- Drives the outer of two concentric shafts that run through a robot's forearm to tilt the wrist.
- Datum: the rear face of its 35 × 62 × 14 mm bearing, which sits ahead of it; distances run backward.
- Outer shaft: 24.97 mm, hollow, ends at 43 mm; key 4 × 4 × 16 centred at 31 mm.
- Inner shaft: 12 mm, turns separately; a 12 × 30 × 7 mm lip seal must keep grease out of the gap between the shafts.
- Motor pinion: module 0.8, 16 teeth, centre distance 70.4 mm, teeth from 39 to 53 mm.
- Reduction: 10 to 1.
- Room: 84 mm radius; another wheel's hub begins at 53 mm.
- Peak torque 9 N m; 300 rpm; backlash 0.04 mm, set at the motor.
- Yearly need: 400.

The ratio gives 160 teeth of module 0.8. Peak tooth force is 9/0.064 = 141 N, so a 10 mm face is ample. It lies from 41 to 51 mm, inside the pinion's length and 2 mm clear of the next hub.

The bearing sits 41 mm ahead of the teeth, so a 42 mm hub bridges the distance and ends as its shoulder. Beyond that, a ground journal of 35.01 mm fills the bearing. Wheel, hub and journal are one turned piece, so the teeth can be cut true to the journal.

The 25 mm bore slides over the shaft and its key. Behind the shaft's end it opens to 30 mm for the seal. The keyway is broached right through. Its top lies at 14.3 mm radius, inside the seal pocket's 15 mm, so the seal's seat stays whole. Under the journal it leaves a 3.2 mm wall.

I use 16MnCr5, hobbed and case-hardened. Hardening can warp so wide a disc by several hundredths, as much as the whole backlash, so the teeth are ground afterwards, true to the journal.

The part in build123d (millimetres):

```python
"""Axis 5 wheel. z runs forward along the shafts; the brief's datum, the bearing's rear face, lies at z = -73."""

import math
from collections import namedtuple
from build123d import *

Turned = namedtuple("Turned", "start outside bore edge teeth", defaults=((), 0.5, None))
Gear = namedtuple("Gear", "module teeth start end backlash shift", defaults=(0,))
Ring = namedtuple("Ring", "bore outside width grams")
Key = namedtuple("Key", "width height length depth")
DRAFT = 1.5
SNUG = 0.01
SET_MESH = 0.04
PRESSURE_ANGLE = 20
RIM_UNDER_ROOT = 0.2
DIE_SPRING = Ring(5, 10, 25, 6)
SEALS = {"100x120": Ring(100, 120, 12, 91), "100x120x8": Ring(100, 120, 8, 61), "42x62": Ring(42, 62, 7, 22), "37x47": Ring(37, 47, 4, 4),
         "25x42": Ring(25, 42, 7, 12), "12x30": Ring(12, 30, 7, 8)}  # DIN 3760; the 37 x 47 is of type G
KEYS = {"10x8x32": Key(10, 8, 32, 5), "6x6x22": Key(6, 6, 22, 3.5), "5x5x20": Key(5, 5, 20, 3), "4x4x16": Key(4, 4, 16, 2.5),
        "4x4x10": Key(4, 4, 10, 2.5), "3x3x16": Key(3, 3, 16, 1.8)}  # DIN 6885
SPRING_POCKET = 10.5
SPRING_SEAT = 5
SCREW_SLOT = 8.5
AXIS5_WHEEL_TEETH = Gear(0.8, 160, -124, -114, SET_MESH)
AXIS5_WHEEL = Turned(-124, [(129.6, -114), (42, -73), (35 + SNUG, -59)], [(SEALS["12x30"].outside, -117), (25, -59)], teeth=AXIS5_WHEEL_TEETH)


def polar(radius, angle):
    return radius * math.cos(math.radians(angle)), radius * math.sin(math.radians(angle))


def bolt_circle(diameter, count, start=None, at=(0, 0)):
    """Evenly spaced points, the first half a step from x unless start says otherwise."""
    first = 180 / count if start is None else start
    return [(at[0] + x, at[1] + y) for x, y in (polar(diameter / 2, first + 360 * k / count) for k in range(count))]


def outline(circles, grow=0):
    """The face inside tangents and arcs round a list of corners."""
    circles = [(x, y, r + grow if r else 0) for x, y, r in circles]
    tangents = []
    for (x0, y0, r0), (x1, y1, r1) in zip(circles, circles[1:] + circles[:1]):
        normal = math.atan2(y1 - y0, x1 - x0) - math.acos((r0 - r1) / math.hypot(x1 - x0, y1 - y0))
        way = Vector(math.cos(normal), math.sin(normal))
        tangents.append((Vector(x0, y0) + way * r0, Vector(x1, y1) + way * r1))
    edges = []
    for (start, end), (onward, _) in zip(tangents, tangents[1:] + tangents[:1]):
        edges.append(Edge.make_line(start, end))
        if (onward - end).length > 1e-6:
            edges.append(Edge.make_tangent_arc(end, end - start, onward))
    return Face(Wire(edges))


def polygon(points):
    return Face(Wire.make_polygon([Vector(*p) for p in points]))


def prism(face, start, end, draft=0, on=Plane.XY, mode=Mode.ADD, edge=0):
    """An extrusion from start to end, narrowing by the draft, its far edge rounded."""
    with BuildPart(mode=Mode.PRIVATE) as body:
        extrude(face if face.normal_at().Z > 0 else -face, abs(end - start), taper=draft)
        if edge:
            fillet(body.faces().sort_by(Axis.Z)[-1].edges(), edge)
    add(on.offset(start).location * (body.part if end > start else body.part.mirror(Plane.XY)), mode=mode)


def boss(radius, start, end, at=((0, 0),), on=Plane.XY, mode=Mode.ADD, draft=DRAFT):
    """Round bosses that narrow from start to end."""
    tip = radius - abs(end - start) * math.tan(math.radians(draft))
    way = on.z_dir * math.copysign(1, end - start)
    add([Solid.make_cone(radius, tip, abs(end - start), Plane(on.from_local_coords((x, y, start)), x_dir=on.x_dir, z_dir=way)) for x, y in at], mode=mode)


def rod(diameter, start, end, at=((0, 0),), on=Plane.XY, mode=Mode.ADD):
    add([Solid.make_cylinder(diameter / 2, abs(end - start), Plane(on.from_local_coords((x, y, min(start, end))), x_dir=on.x_dir, z_dir=on.z_dir)) for x, y in at], mode=mode)


def bore(diameter, start, end, at=((0, 0),), on=Plane.XY, lead_in=0):
    """Holes from their mouth at start to end."""
    rod(diameter, start, end, at, on, Mode.SUBTRACT)
    if lead_in:
        boss(diameter / 2 + lead_in, start, start + math.copysign(lead_in, end - start), at, on, Mode.SUBTRACT, 45)


def block(x, y, z, mode=Mode.ADD):
    """A box between two values on each axis."""
    add(Solid.make_box(*(abs(b - a) for a, b in (x, y, z)), Plane((min(x), min(y), min(z)))), mode=mode)


def spin(points, on=Plane.XY, mode=Mode.ADD):
    """A body of revolution about the plane's normal, from (radius, height) points."""
    face = on.location * polygon([(r, 0, z) for r, z in points])
    add(Solid.revolve(face, 360, Axis(on.origin, on.z_dir)), mode=mode)


def contours(piece):
    """The outside and the bore of a turned piece as (radius, height) points, with the outer corners chamfered, except at the tips of teeth."""
    def run(steps):
        points, z = [], piece.start
        for *diameters, end in steps:
            points += [p for p in ((diameters[0] / 2, z), (diameters[-1] / 2, end)) if p not in points[-1:]]
            z = end
        return points

    outside = run(piece.outside)
    loop = outside + run(piece.bore or [(0, outside[-1][1])])[::-1]
    sides, tip = ([], []), piece.teeth and max(outside)[0]
    for k, point in enumerate(loop):
        here = Vector(point)
        back, ahead = Vector(loop[k - 1]) - here, Vector(loop[(k + 1) % len(loop)]) - here
        size = min(piece.edge, 0.4 * back.length, 0.4 * ahead.length)
        outer_corner = 0 < point[0] != tip and size >= 0.2 and ahead.normalized().cross(back.normalized()).Z > 0.99
        cut = [here + way.normalized() * size for way in (back, ahead)] if outer_corner else [here]
        sides[k >= len(outside)].extend((round(p.X, 4), round(p.Y, 4)) for p in cut)
    return sides[0], sides[1][::-1]


def turn(piece, on=Plane.XY):
    """A turned body; a gear's is drawn up to the rim that carries its teeth."""
    outside, inside = contours(piece)
    if piece.teeth:
        outside = [(min(r, root_radius(piece.teeth) - RIM_UNDER_ROOT), z) for r, z in outside]
    spin(outside + inside[::-1], on)


def tooth_angle(module, teeth, radius, backlash, shift=0, pressure=PRESSURE_ANGLE):
    """Half the angle, in radians, that an involute tooth spans at a radius."""
    pitch, pressure = module * teeth / 2, math.radians(pressure)
    there = math.acos(min(1, pitch * math.cos(pressure) / radius))
    thickness = module * (math.pi / 2 + 2 * shift * math.tan(pressure)) - backlash / 2
    return thickness / (2 * pitch) + math.tan(pressure) - pressure - math.tan(there) + there


def root_radius(gear):
    return gear.module * (gear.teeth / 2 + gear.shift - 1.25)


def add_teeth(gear):
    """A rim of involute spur teeth, one of them on x."""
    root = root_radius(gear)
    foot, tip = max(root, gear.module * gear.teeth / 2 * math.cos(math.radians(PRESSURE_ANGLE))), root + 2.25 * gear.module
    flank = [(r, math.degrees(tooth_angle(gear.module, gear.teeth, r, gear.backlash, gear.shift))) for r in (root, foot, (foot + tip) / 2, tip)]
    step, edges = 360 / gear.teeth, []
    for k in range(gear.teeth):
        up, down = ([Vector(polar(r, k * step + side * angle)) for r, angle in flank] for side in (-1, 1))
        edges += [Edge.make_three_point_arc(*up[1:]), Edge.make_line(up[3], down[3]), Edge.make_three_point_arc(*down[1:]),
                  Edge.make_line(down[0], polar(root, (k + 1) * step - flank[0][1]))]
        edges += [Edge.make_line(*side[:2]) for side in (up, down) if foot > root]
    rim = Face(Wire.combine(edges)[0], [Wire.make_circle(root - RIM_UNDER_ROOT)])
    add(Pos(0, 0, gear.start) * Solid.extrude(rim, (0, 0, gear.end - gear.start)))


def keyway_top(diameter, size):
    return diameter / 2 + KEYS[size].height - KEYS[size].depth + 0.3


def keyway(diameter, size, start, end):
    block((0, keyway_top(diameter, size)), (-KEYS[size].width / 2, KEYS[size].width / 2), (start, end), Mode.SUBTRACT)


def sprung_lead(split):
    """The degrees by which the springs keep a sprung wheel's teeth ahead of its wheel's, with a film of oil on the flanks."""
    return math.degrees((split.teeth.backlash - SNUG) / (split.teeth.module * split.teeth.teeth / 2))


def wind_up(split):
    """One tooth, on the springs' circle."""
    return round(2 * math.pi * split.radius / split.teeth.teeth, 1)


def split_angles(split):
    """Springs and shoulder screws alternate between the lightening holes."""
    return [[(k + share) * 360 / split.count for k in range(split.count)] for share in (0.25, 0.75)]


def along_circle(split, angle, ahead, outside=0):
    return tuple(Vector(split.radius + outside, ahead).rotate(Axis.Z, angle))[:2]


def spring_pockets(split, sprung):
    """The slots that make the pockets of a wheel or of its sprung half: one for each spring, and one across each end, which leaves a flat seat. Then their top and floor."""
    side, lead, (near, far) = (-1, sprung_lead(split), split.web) if sprung else (1, 0, split.web[::-1])
    half, end = SPRING_POCKET / 2, (DIE_SPRING.width - SPRING_SEAT) / 2
    shapes = [[(0, way * (end - 3), half) for way in (-1, 1)]] + [[(way * half, y, SPRING_SEAT / 2) for way in (-1, 1)] for y in (-end, end)]
    slots = [[(*along_circle(split, angle - lead, y + side * wind_up(split) / 2, x), r) for x, y, r in shape] for angle in split_angles(split)[0] for shape in shapes]
    return slots, split.parting if sprung else split.web[1], split.parting + math.copysign(half, far - near)


def cut_slots(slots, start, end):
    for slot in slots:
        prism(outline(slot), start, end, mode=Mode.SUBTRACT)


def screw_slots(split):
    """They let the sprung wheel run ahead until its springs are slack."""
    return [[(*along_circle(split, angle, ahead), SCREW_SLOT / 2) for ahead in (-0.5, 0.5 + wind_up(split))] for angle in split_angles(split)[1]]


def cut_wheel_for_split(split):
    cut_slots(*spring_pockets(split, sprung=False))
    cut_slots(screw_slots(split), *split.web)


blank = AXIS5_WHEEL
key = "4x4x16"
holes = None
split = None

with BuildPart() as wheel:
    turn(blank)
    keyway(blank.bore[-1][0], key, blank.start, blank.bore[-1][1])
    if holes:
        bore(holes[2], blank.teeth.start, blank.teeth.end, bolt_circle(*holes[:2], 0 if split else None))
    if split:
        cut_wheel_for_split(split)
    add_teeth(blank.teeth)

result = wheel.part
```
